- What it does: gives wet or greasy fingers a soft hold on the knob of a hand-cranked grater. The knob turns freely on the crank.
- What it covers: an acetal core. Datum: the face of the core's 11 mm collar that points away from the crank, with lengths running outward.
- Core shape: six round fins at 5, 10, 15, 20, 25 and 30 mm, with radii of 5.5, 6.4, 6.7, 6.5, 5.4 and 3.5 mm. Four lengthwise ribs run between them. The core ends at 31.3 mm.
- Limit: nothing may reach past the datum toward the crank, whose boss lies 1.35 mm away.
- Load: about 25 N from the fingers while grating, 65 N in a jam.
- Conditions: hot water, detergent, fat.
- Quantity: 100,000 a year.

Fingers hold this skin while the core turns inside the crank, so it should feel soft but not wobble. It is TPE, moulded straight over the core. The material flows between fins and ribs and is locked there in every direction, so the joint does not depend on TPE bonding to acetal, which it does poorly.

The outside is a rounded olive, 36 mm long, that swells to a ridge radius of 10.7 mm at 15 mm from the collar and closes over the core's end. It has three arched faces that meet in ridges, one face each for thumb, forefinger and middle finger.

Over the fins, the skin is about 2 mm thick at the faces. The widest section is also where the mould parts, so the skin draws from both sides.

The part in FreeCAD (millimetres):

```python
"""Knob skin."""

import math

import FreeCAD as App
import Part
from FreeCAD import Vector

BOSS_R = 6.4
SPIGOT_D = 7
OLIVE = (0, 6.3, 0.97), (4, 8.4, 0.87), (9, 10, 0.82), (15, 10.7, 0.8), (21, 10.3, 0.8), (27, 8.5, 0.8), (32, 5.9, 0.82), (35, 3.2, 0.88), (36, 1.2, 0.95)  # along, radius of the three ridges, share of it at the faces
FINS, FIN_T, STEM_R = ((5, 5.5), (10, 6.4), (15, 6.7), (20, 6.5), (25, 5.4), (30, 3.5)), 2.2, 1.5  # along, radius
X_AXIS = Vector(1, 0, 0)


def polar(x, r, degrees):
    return Vector(x, r * math.cos(math.radians(degrees)), r * math.sin(math.radians(degrees)))


def turned(*outline):
    """A body of revolution about x, from (x, radius) corners."""
    points = [Vector(x, 0, r) for x, r in outline]
    return Part.Face(Part.makePolygon(points + points[:1])).revolve(Vector(), X_AXIS, 360)


def finned_stem():
    """What lies inside the knob's skin, from x = 0. The fins keep the soft skin thin; four ribs carry the hand's force and key the skin."""
    outline = [(0, 0), (0, SPIGOT_D / 2)]
    for k, (along, r) in enumerate(FINS):
        before, after = (SPIGOT_D / 2 if n < 2 else STEM_R for n in (k, k + 1))
        outline += [(FIN_T / 2 + 0.2 - along, before), (FIN_T / 2 - 0.2 - along, r), (0.2 - FIN_T / 2 - along, r), (-FIN_T / 2 - 0.2 - along, after)]
    tip = FIN_T / 2 - 0.3
    corners = [(0, -FIN_T / 2), (BOSS_R, -tip), (BOSS_R, tip), (0, FIN_T / 2), (-BOSS_R, tip), (-BOSS_R, -tip)]
    points = [Vector(0, y, z) for y, z in corners]
    ribs = Part.Face(Part.makePolygon(points + points[:1])).extrude(Vector(-FINS[-1][0], 0, 0))
    envelope = turned((-FINS[0][0], 0), *[(-along, r - 0.8) for along, r in FINS], (-FINS[-1][0], 0))
    envelope = envelope.rotated(Vector(), X_AXIS, 45)  # keeps its seam between the ribs
    return (
        ribs.fuse(ribs.rotated(Vector(), X_AXIS, 90))
        .common(envelope)
        .fuse(turned(*outline, (outline[-1][0], 0)))
    )


def olive():
    """The knob's outside: three arched faces that meet in ridges."""
    sections = []
    for along, r, share in OLIVE:
        arcs = [
            Part.Arc(polar(-along, r, a), polar(-along, r * share, a + 60), polar(-along, r, a + 120)).toShape()
            for a in (60, 180, 300)
        ]
        sections.append(Part.Wire(arcs))
    return Part.makeLoft(sections, True, False, False, 8)


def make_knob_skin():
    return olive().cut(finned_stem())


result = make_knob_skin()
Part.show(result)
```
